A palletizing robot stands on a welded frame with four uprights, their axes 760 mm apart in a square. Design the upright.

- It fills the 577 mm between a 20 mm foot plate and the top plate's underside, and is welded to both. Two 6.6 mm holes in the foot plate open into it and vent it.
- Four rails, each 80 mm wide, are welded to it, two on each of two adjacent faces. Each rail's centreline lies 4 mm outward of the upright's axis, and the rail's whole width must land on flat metal. Two gussets, 10 mm thick, are welded to the middle of the other two faces, up to 270 mm above the foot plate.
- Worst load: 30 kN along the axis, push or pull, together with 4 kN sideways at the top when the slewing robot brakes.
- The top may move sideways by at most 0.1 mm under that side load, with both ends held square.
- Indoor use, painted with the frame.
- 800 a year.

Stiffness and the rail joints decide this part, not strength. I use hot-finished square tube 120 x 120 x 8 in S235, which welds easily and needs only two square saw cuts, 577 mm apart.

The rail reaches 40 + 4 = 44 mm from the axis. With 16 mm outside corners, the tube's flat also ends at 60 − 16 = 44 mm, so the rail just lands on it. A narrower tube with these corners would put the weld on the curve. So would rounder corners: cold-formed tube of this wall may have up to 24 mm, and its flat then ends at 36 mm. The order must therefore ask for hot-finished tube with outside corners of 16 mm at most.

The section's second moment is about 7.0 x 10⁶ mm⁴. With both ends held, bending moves the top 4,000 x 577³ ÷ (12 x 210,000 x 7.0 x 10⁶) = 0.044 mm. Shear, borne by about half the section, adds 4,000 x 577 ÷ (81,000 x 1,710) = 0.017 mm. Together that is 0.06 mm, within the 0.1 mm allowed.

The axial stress is 30,000 ÷ 3,420 = 9 MPa, and side bending adds about the same. The 8 mm wall leaves ample metal for fillet welds. No holes are needed.

CAD program (CadQuery, mm):

```python
"""Leg. z runs up its axis, with 0 at the middle of its length."""

import cadquery as cq

STAND_HEIGHT = 620
STAND_TOP = 25
STAND_SEAT_DEEP = 2
STAND_UNDERSIDE = STAND_HEIGHT + STAND_SEAT_DEEP - STAND_TOP
LEG, LEG_WALL = 120, 8
FOOT_THICK = 20
LEG_LENGTH = STAND_UNDERSIDE - FOOT_THICK
wide = LEG
high = LEG
wall = LEG_WALL
length = LEG_LENGTH

bore = (
    cq.Workplane("XY")
    .box(wide - 2 * wall, high - 2 * wall, length)
    .edges("|Z")
    .fillet(wall)
)

tube = (
    cq.Workplane("XY")
    .box(wide, high, length)
    .edges("|Z")
    .fillet(2 * wall)
    .cut(bore)
)

result = tube
```
